- Left outer skin of a removable machine hood. Datum: front edge, top of the base; y rearward, z up.
- It follows the hood's covers through (0, 292), (260, 322), (1239, 322), (1320, 360), (1480, 360), (1600, 280) and (1600, 99). Below z 99 it ends at y 1400.
- The base has M5 threads 18 mm inside the outer face at y 250, 700 and 1150. It is a welded frame, so allow 3 mm of sideways error.
- A door needs an opening from y 140 to 1170, z 30 to 240.
- A rear shelf's top is at z 101. An M5 screw comes up through it at y 1540, 18 mm in, through a slot that gives it 6 mm of sideways play.
- A gas spring pushes down 100 N at y 1540, z 132.
- An M4 earth stud is needed near y 600.
- 300 a year.

The gas spring pushes 390 mm behind the last base screw, on a part of the wall that overhangs the base. That tail needs its own footing, or the thin skin would carry the push alone.

The wall is 1.5 mm DC01, laser-cut to the profile with the door opening in the same cut, then folded and welded to the hood's other skins. A 30 mm flange along the bottom carries three slots, 6.6 mm wide with 6 mm of sideways play, for the base screws. It also has a 4 mm hole for the earth stud.

A second 30 mm flange, from y 1420 to 1565, rests on the shelf directly under the spring. A clinch nut in it takes the M5 screw from below. Relief slots 2 mm wide at both its ends let it fold without tearing the sheet beside it.

The model, in CadQuery:

```python
"""Left side wall."""

import cadquery as cq

HALF = 1140  # half the cabinet's width
DEPTH = 1400
TOP_Z = 740
SKIN = 1.5
FRAME_PLAY = 6
CLINCH_HOLE = {3: 4.2, 4: 5.4, 5: 6.4, 6: 8.7}  # self-clinching nuts
GUIDE_H = 28
DECK_T = 3
DECK_Z = TOP_Z + DECK_T
DECK_SCREW_YS = (250, 700, 1150)
HOOD_SCREW_X = 1122
GUIDE_TALL = 60
GUIDE_Z = DECK_Z + GUIDE_TALL
WALL_Y = 1340
WALL_T = 2
END_Z = GUIDE_Z + GUIDE_H
END_T = 10
BEAM_Z = END_Z + END_T
NOSE_Z = 1032
NOSE_R = 6
KNEE_Y = 260
ARM_Z = 1062
VALANCE = 70
FASCIA_Y, FASCIA_Z, RIDGE_Y, RIDGE_Z = 1090, ARM_Z - VALANCE, 1320, 1100
ARM_END = FASCIA_Y + (RIDGE_Y - FASCIA_Y) * (ARM_Z - FASCIA_Z) / (RIDGE_Z - FASCIA_Z)
LID_KNEE = 1480
REAR_Y = 1600
REAR_Z = 1020
SHELF_Z = BEAM_Z
STRUT_FOOT = (1540, 872)
WALL_FLANGE, RELIEF, TAIL_YS, TAIL_SCREW_Y = 30, 2, (1420, 1565), STRUT_FOOT[0]  # each side wall's tail is screwed to the shelf under its gas spring
WALL_EARTH_Y = 600
UPPER_YS = (140, 1170)
UPPER_ZS = (770, 980)


def block(xs, ys, zs):
    size = [b - a for a, b in (xs, ys, zs)]
    return cq.Workplane("XY", origin=(xs[0], ys[0], zs[0])).box(*size, centered=False)


def flange(ys, z, leg, t):
    """A square flange along the wall's outside corner at height z, with an inside radius of one thickness."""
    return (
        cq.Workplane("XZ", origin=(0, ys[0], z))
        .moveTo(0, 4 * t)
        .lineTo(0, 2 * t)
        .tangentArcPoint((2 * t, 0), relative=False)
        .lineTo(leg, 0)
        .lineTo(leg, t)
        .lineTo(2 * t, t)
        .tangentArcPoint((t, 2 * t), relative=False)
        .lineTo(t, 4 * t)
        .close()
        .extrude(ys[0] - ys[1])
    )


ARM_LINE = [(0, 0), (0, NOSE_Z - TOP_Z), (KNEE_Y, ARM_Z - TOP_Z), (ARM_END, ARM_Z - TOP_Z)]
screw_x = HALF - HOOD_SCREW_X

rear = [(RIDGE_Y, RIDGE_Z), (LID_KNEE, RIDGE_Z), (REAR_Y, REAR_Z), (REAR_Y, SHELF_Z - WALL_T), (DEPTH, SHELF_Z - WALL_T)]
points = [(0, 2 * SKIN)] + ARM_LINE[1:] + [(y, z - TOP_Z) for y, z in rear] + [(DEPTH, 2 * SKIN)]
wall = (
    cq.Workplane("YZ")
    .polyline(points)
    .close()
    .extrude(SKIN)
    .edges(cq.selectors.NearestToPointSelector((SKIN / 2, *ARM_LINE[1])))
    .fillet(NOSE_R)
)
wall = wall.union(flange((2 * SKIN, WALL_Y - 4), 0, WALL_FLANGE, SKIN))

shelf = SHELF_Z - TOP_Z  # the tail's flange lies on it, between two reliefs
reliefs = (
    cq.Workplane("YZ")
    .pushPoints([(TAIL_YS[0] - RELIEF / 2, shelf), (TAIL_YS[1] + RELIEF / 2, shelf)])
    .slot2D(4 * SKIN + RELIEF, RELIEF, 90)
    .extrude(SKIN)
)
tail_hole = (
    cq.Workplane("XY", origin=(screw_x, TAIL_SCREW_Y, shelf))
    .circle(CLINCH_HOLE[5] / 2)
    .extrude(SKIN)
)
wall = (
    wall.cut(block((0, SKIN), TAIL_YS, (shelf - WALL_T, shelf + 2 * SKIN)))
    .cut(reliefs)
    .union(flange(TAIL_YS, shelf, WALL_FLANGE, SKIN))
    .cut(tail_hole)
)

wall = wall.cut(block((0, SKIN), UPPER_YS, [z - TOP_Z for z in UPPER_ZS]))

deck_slots = (
    cq.Workplane("XY")
    .pushPoints([(screw_x, y) for y in DECK_SCREW_YS])
    .slot2D(FRAME_PLAY + 6.6, 6.6)
    .extrude(SKIN)
)
earth_hole = cq.Workplane("XY").center(screw_x, WALL_EARTH_Y).circle(4 / 2).extrude(SKIN)  # earth stud
wall = wall.cut(deck_slots).cut(earth_hole)

result = wall
```
